Inner bone of the index finger in a child's prosthetic hand, between knuckle and outer joint. Datum: the knuckle pin, x toward the tip.

- Knuckle: a 3.5 mm pin fixed in the palm, in a gap 12 mm wide. The palm's ledge, 4.45 to 6 mm from the pin, stops the finger open at 23 degrees; from there it bends 81.
- A return spring sits on that pin: 5.5 mm across, 5.8 long.
- Outer joint at x = 24, its axis turned −22 degrees about x. It takes a fingertip piece with a tongue 7.7 wide, on a 3 × 12 mm grooved pin that must be removable. Rest 23 degrees, travel 69. A second return spring, 4.5 mm across and 4.2 long, sits on this pin within the tongue; one leg reaches 8.5 mm back from the pin and bears in a pocket of this piece, 2 mm from the pin's axis toward the back of the hand.
- A 1 mm tendon runs along the palm side. Its lever should be about 8 mm at the knuckle in a pinch and about 3 at the outer joint.
- Worst load: 25 N backward on the fingertip, 59 mm from the knuckle.
- Rain and sand; 300 a year.

Two joints twisted against each other, with a tendon way between them, make a shape for nylon powder printing; only the pin holes are reamed.

The knuckle end is 11.4 mm wide, for 0.3 mm of play each side in the palm. It runs on a 3.7 mm hole with 2.2 mm of hub round it. The backward push acts on the ledge about 5 mm from the pin: 25 × 59/5 = 295 N, over 1.15 mm of depth. A slot of 6.3 mm holds the spring.

At the other end a fork 12.7 mm wide leaves two cheeks of 2.2 mm beside the tongue. The grooved pin is pressed in from one side, and the far cheek has a 1.2 mm hole to drive it out again.

The tendon passes through a 2 mm hole between two round lips. The knuckle's lip stands 13 mm from its pin and the outer one 7.5, which sets this piece's share of the two levers. Bevels of 38 and 44 degrees on the palm side end the bending.

The part in build123d (millimetres):

```python
"""Index finger base."""

import math
from bisect import bisect
from collections import namedtuple
from itertools import accumulate
from build123d import *

CUT = Mode.SUBTRACT
PIN_RUN, KNUCKLE_HUB, JOINT_HUB = 0.2, 2.3, 1.8  # play on a pin; from the pin to the outside of its hub
JOINT_PIN = 12
DRIFT_HOLE = 1.2
REST = 23  # bend of every joint on its opening stop
CHEEK_R = 3.7
SEAM_BACK = 2.8
HOOD_END = 108
ROUND_PLAY, SIDE_PLAY = 0.4, 0.3
TENDON_D, TENDON_HOLE, NOTCH_W, NOTCH_H = 1, 2, 2.2, 1.7
LIP_ANGLE = 32  # a tendon crosses each joint from one round lip to the next; they lie this far below the x axis
BASE_LIP, JOINT_LIP = 13, 7.5  # from the pin: the tendon's arm is about 8 at a pinching knuckle, and 3.2 at the outer joint
FIXED_LEG, MOVING_LEG, LEG_FLOOR, LEG_SLIT, SPRING_WAY = 8.5, 5.5, 0.6, 1, 255  # a spring goes in from that angle
WINDOW_W = 1.2
Spring = namedtuple("Spring", "wire coil turns pitch preload slot")
Hinge = namedtuple("Hinge", "pin hub barrel lip over spring")  # barrel, lip: radii; over: degrees that a lip runs on past its crest
KNUCKLE = Hinge(3.5, KNUCKLE_HUB, 5.6, 3, 6, Spring(0.5, 5, 10, 0.53, 105, 6.3))  # 6.7 N mm open, 11.9 at full flex
JOINT = Hinge(3, JOINT_HUB, 4.9, 1.5, 20, Spring(0.5, 4, 7, 0.53, 35, 4.6))  # 3.9 N mm open, 11.7 at full flex
Kind = namedtuple("Kind", "width fork tip height tongue end cap taper dome entry flex")
FINGER = Kind(11.4, 12.7, 10, 11, 7.7, 36, 14.5, 0.7, 11, 1, (81, 69))
LITTLE = Kind(10.8, 12, 9.4, 10.2, 7.3, 30, 12, 0.7, 10, 1, FINGER.flex)
THUMB = Kind(12.7, 12.7, 11.4, 10.6, 7.7, 38, 17, 1.6, 14, -1, (63, 60))
Digit = namedtuple("Digit", "name kind base at splay droop roll twist lip shut")
KNUCKLE_SPLAY, KNUCKLE_DROOP, KNUCKLE_ROLL = -6.5, 10, -6
MIDDLE_AT, RING_STEP, LITTLE_STEP = Vector(52, 4.9, 13.4), 14.7, 28.4  # three knuckles share one axle
KNUCKLE_LINE = Vector(0, 1, 0).rotate(Axis.X, KNUCKLE_ROLL).rotate(Axis.Y, KNUCKLE_DROOP).rotate(Axis.Z, KNUCKLE_SPLAY)
ON_AXLE = KNUCKLE_SPLAY, KNUCKLE_DROOP, KNUCKLE_ROLL, 0
DIGITS = [
    Digit("Index", FINGER, 24, Vector(47.6, -15.1, 12.4), -13, 9.5, 25, -22, 18, (22.9, 0)),
    Digit("Middle", FINGER, 27, MIDDLE_AT, *ON_AXLE, 15, (22.1, 0)),
    Digit("Ring", FINGER, 24, MIDDLE_AT + KNUCKLE_LINE * RING_STEP, *ON_AXLE, 11.5, (75, 11)),
    Digit("Little", LITTLE, 23, MIDDLE_AT + KNUCKLE_LINE * LITTLE_STEP, *ON_AXLE, 11.5, (75, 11)),
    Digit("Thumb", THUMB, 28, Vector(43, -29, -32), 4, 32, 150, 0, 15, (24, 0)),
]
INDEX_DIGIT, MIDDLE_DIGIT, RING_DIGIT, LITTLE_DIGIT, THUMB_DIGIT = DIGITS


def fork_in_base(digit):
    return Pos(digit.base, 0, 0) * Rot(digit.twist, 0, 0)


def point(frame, *xyz):
    return (frame * Pos(*xyz)).position


def polar(r, degrees):
    return r * math.cos(math.radians(degrees)), r * math.sin(math.radians(degrees))


def ease(x, start, end):
    """Rises smoothly from 0 at start to 1 at end."""
    return (1 - math.cos(math.pi * min(max((x - start) / (end - start), 0), 1))) / 2


def bevels(kind):
    """The palm side of each half of a joint is cut back so far that the two meet at full flex: at the knuckle, at the outer joint."""
    return [(180 - REST - flex) / 2 for flex in kind.flex]


def crest(hinge, reach, side, d=TENDON_D):
    """The middle of a cord or channel of that size, where it lies on a lip. side: 1 in the moving half, -1 in the fixed one."""
    x, z = polar(reach, -LIP_ANGLE)
    return Vector(side * x, 0, z + hinge.lip + d / 2)


def section(x, y0, y1, z0, z1, n, mid):
    """The outline across x. n: 2 an ellipse, 3 full, 6 nearly square; above and below the widest line."""
    y, half, edges = (y0 + y1) / 2, (y1 - y0) / 2, []
    for high, power in zip((z1 - mid, z0 - mid), n):
        turns = [k * math.pi / 400 for k in range(401)]
        rise = [abs(math.sin(t)) ** (2 / power) if 0 < k < 400 else 0 for k, t in enumerate(turns)]
        fine = [Vector(x, y + half * math.copysign(abs(math.cos(t)) ** (2 / power), math.cos(t)), mid + high * r) for t, r in zip(turns, rise)]
        run = [0, *accumulate((b - a).length for a, b in zip(fine, fine[1:]))]
        spots = [(bisect(run, s := run[-1] * k / 12) - 1, s) for k in range(1, 12)]
        points = [fine[0], *(fine[i] + (fine[i + 1] - fine[i]) * ((s - run[i]) / (run[i + 1] - run[i])) for i, s in spots), fine[-1]]
        ways = [Vector(0, 0, sign * high).normalized() * (run[-1] / 12) for sign in (1, -1)]
        edges.append(Edge.make_spline(points, ways, parameters=list(range(13)), scale=False))
    return Wire(edges)


def rounded(row, depth):
    """Rows that close an end with a dome of that depth."""
    x, y0, y1, z0, z1, n, mid = row
    y = (y0 + y1) / 2
    return [(x + depth * (1 - math.sqrt(1 - f * f)), y + (y0 - y) * f, y + (y1 - y) * f, mid + (z0 - mid) * f, mid + (z1 - mid) * f, n, mid)
            for f in (0.12, 0.2, 0.3, 0.4, 0.5, 0.6, 0.7, 0.8, 0.87, 0.93, 0.97, 0.99, 1)]


def even(rows, count=22):
    """Rows at even steps, on curves that pass through the given ones and never overshoot them."""
    flat = [(*r[:5], *(r[5] if isinstance(r[5], tuple) else (r[5], r[5])), r[6]) for r in rows]
    steps = [math.hypot(b[0] - a[0], max(abs(v - u) for u, v in zip(a[1:5], b[1:5]))) for a, b in zip(flat, flat[1:])]
    rates = [[(v - u) / h for u, v in zip(a, b)] for a, b, h in zip(flat, flat[1:], steps)]
    slopes = [rates[0], *([2 * p * q / (p + q) if p * q > 0 else 0 for p, q in zip(a, b)] for a, b in zip(rates, rates[1:])), rates[-1]]
    out = []
    for i in range(count):
        s, k = i * sum(steps) / (count - 1), 0
        while k < len(steps) - 1 and s > steps[k]:
            s, k = s - steps[k], k + 1
        t, h = s / steps[k], steps[k]
        r = [(1 + 2 * t) * (1 - t) ** 2 * a + t * (1 - t) ** 2 * h * p + t * t * (3 - 2 * t) * b + t * t * (t - 1) * h * q
             for a, b, p, q in zip(flat[k], flat[k + 1], slopes[k], slopes[k + 1])]
        out.append((*r[:5], (r[5], r[6]), r[7]))
    return out


def body(rows, wall=0.0, start=0.0, end=0.0, twist=lambda x: 0, skew=0.0):
    """A smooth solid along x through rows. start, end: the depth of a rounded end. With wall: the room inside, which runs past an open end."""
    rows = [(r[0], r[1] + wall, r[2] - wall, r[3] + wall, r[4] - wall, *r[5:]) for r in rows]
    for sign, depth in ((1, start), (-1, end)):
        first, *rest = rows[::sign]
        first = (first[0] + sign * (wall if depth else -bool(wall)), *first[1:])
        rows = ((rounded(first, sign * (depth - wall)) if depth else [first]) + rest)[::sign]
    return Solid.make_loft([Pos(r[0], 0, 0) * Rot(twist(r[0]), 0, skew * r[0]) * section(0, *r[1:]) for r in even(rows)])


def outline(*steps):
    """A face through points; a pair of points is an arc through the first to the second, a list is a spline."""
    here, edges = Vector(steps[0]), []
    for step in (*steps[1:], steps[0]):
        if isinstance(step, list):
            edges.append(Edge.make_spline([here, *map(Vector, step)]))
        elif isinstance(step[0], tuple):
            edges.append(Edge.make_three_point_arc(here, *step))
        elif (Vector(step) - here).length > 1e-6:
            edges.append(Edge.make_line(here, step))
        here = edges[-1] @ 1
    return Face(Wire(edges))


def arc(r, start, end):
    """Steps of an outline along a circle about the origin."""
    return polar(r, start), (polar(r, (start + end) / 2), polar(r, end))


def band(face, y0, y1):
    """A side view (x, z), drawn out from y0 to y1."""
    return Solid.extrude(Plane.XZ.offset(-y0) * face, (0, y1 - y0, 0))


def rod(d, start, end):
    start, end = Vector(start), Vector(end)
    return Solid.make_cylinder(d / 2, (end - start).length, Plane(start, z_dir=end - start))


def lip_notch(hinge, reach, side):
    """The tendon's way out over its lip. side: 1 in the moving half, -1 in the fixed one."""
    x, z = polar(reach, -LIP_ANGLE)
    on_lip = lambda degrees: (side * (x + polar(hinge.lip, degrees)[0]), z + polar(hinge.lip, degrees)[1])
    behind, front, roof = on_lip(90 - hinge.over), on_lip(180), z + hinge.lip + NOTCH_H
    notch = outline((0, min(roof, -NOTCH_W)), (behind[0], roof), behind, (on_lip(135), front), (front[0], z - 5), (0, z - 5))
    return band(notch, -NOTCH_W / 2, NOTCH_W / 2)


def head_cuts(hinge, bevel, reach):
    """What shapes the moving half: hood, barrel, stop face, hub, bevel, and the room for spring, pin and tendon."""
    spring, hood, stop = hinge.spring, REST + HOOD_END, REST + 180
    back = [*arc(KNUCKLE.barrel, 90, hood), *arc(hinge.barrel, hood, stop)] if hinge is JOINT else arc(hinge.barrel, 90, stop)
    waste = outline((0, 15), *back, *arc(hinge.pin / 2 + hinge.hub, stop, 360 - bevel), polar(20, -bevel), (-15, -15), (-15, 15))
    top, half = (spring.coil + spring.wire) / 2, spring.slot / 2
    room, (dx, dz) = top + SIDE_PLAY, polar(15, SPRING_WAY)
    (x0, z0), x1 = polar(room, SPRING_WAY - 90), MOVING_LEG + 0.5
    slot = outline(*arc(room, SPRING_WAY - 90, math.degrees(math.asin(top / room))), (x1, top), (x1 + dx, top + dz), (x0 + dx, z0 + dz))
    slit = Rot(0, 0, REST) * outline((0, room - 0.1), (-10, room - 0.1), (-10, -2), (0, -2))  # its roof keeps the spring wound until the joint is pinned
    return [band(waste, -10, 10), band(slot, -half, half), band(slit, -half, LEG_SLIT - half), lip_notch(hinge, reach, 1), rod(hinge.pin + PIN_RUN, (0, -10, 0), (0, 10, 0))]


def seat_cuts(hinge, bevel, reach, width):
    """What shapes the fixed half: the room for the barrel, the ledge that stops it, the pocket for the spring's leg and the tendon's lip."""
    spring, barrel = hinge.spring, hinge.barrel + ROUND_PLAY
    room = outline(*arc(barrel, 90, 180), *arc(hinge.pin / 2 + hinge.hub + ROUND_PLAY, 180, 180 + bevel), polar(16, 180 + bevel), (12, -16), (12, barrel))
    top, end = (spring.coil + spring.wire) / 2, -FIXED_LEG - 1
    pocket = outline((0, LEG_FLOOR), (end, LEG_FLOOR), (end, top), (0, top))
    return [band(room, -width / 2 - SIDE_PLAY, width / 2 + SIDE_PLAY), band(pocket, -spring.slot / 2, spring.slot / 2), lip_notch(hinge, reach, -1)]


def pin_end(kind):
    """Where a middle joint's pin ends, in its blind cheek."""
    return kind.entry * (kind.fork / 2 - JOINT_PIN)


digit = INDEX_DIGIT

kind, length, fork = digit.kind, digit.base, fork_in_base(digit)
w, f, h = kind.width / 2, kind.fork / 2, kind.height / 2
rows = [(-7, -w, w, -h, h, 3, 0), (3, -w, w, -h, h, 3, 0), (0.5 * length, -f - 0.1, f + 0.1, -h - 0.9, h + 0.6, 3, 0),
        (length - 2, -f, f, -h, h + 0.3, 3.2, 0), (length + 6, -f, f, -h, h, 3.2, 0)]
seam, (knuckle, middle) = math.degrees(math.acos(-SEAM_BACK / JOINT.barrel)), bevels(kind)
cheeks = outline((-SEAM_BACK, 15), *arc(JOINT.barrel, seam, middle - 180), polar(15, middle - 180), (15, -15), (15, 15))
first, last = crest(KNUCKLE, BASE_LIP, 1, TENDON_HOLE - 0.1), point(fork, crest(JOINT, JOINT_LIP, -1, TENDON_HOLE - 0.1))
with BuildPart() as part:
    add(body(rows, twist=lambda x: digit.twist * ease(x, CHEEK_R, length - CHEEK_R)))
    add(head_cuts(KNUCKLE, knuckle, BASE_LIP), mode=CUT)
    with Locations(fork):
        add(band(cheeks, -10, 10), mode=CUT)
        add(seat_cuts(JOINT, middle, JOINT_LIP, kind.tongue), mode=CUT)
        add([rod(JOINT.pin, (0, pin_end(kind) - 0.1 * kind.entry, 0), (0, 10 * kind.entry, 0)), rod(DRIFT_HOLE, (0, -10, 0), (0, 10, 0))], mode=CUT)
    add(rod(TENDON_HOLE, first, last), mode=CUT)
    if kind is THUMB:
        with BuildSketch(Plane.XY.offset(first.Z)):  # threading window
            with Locations(((first.X + last.X) / 2, 0)):
                SlotOverall((last.X - first.X) / 2, WINDOW_W)
        extrude(amount=-h, mode=CUT)

result = part.part
```
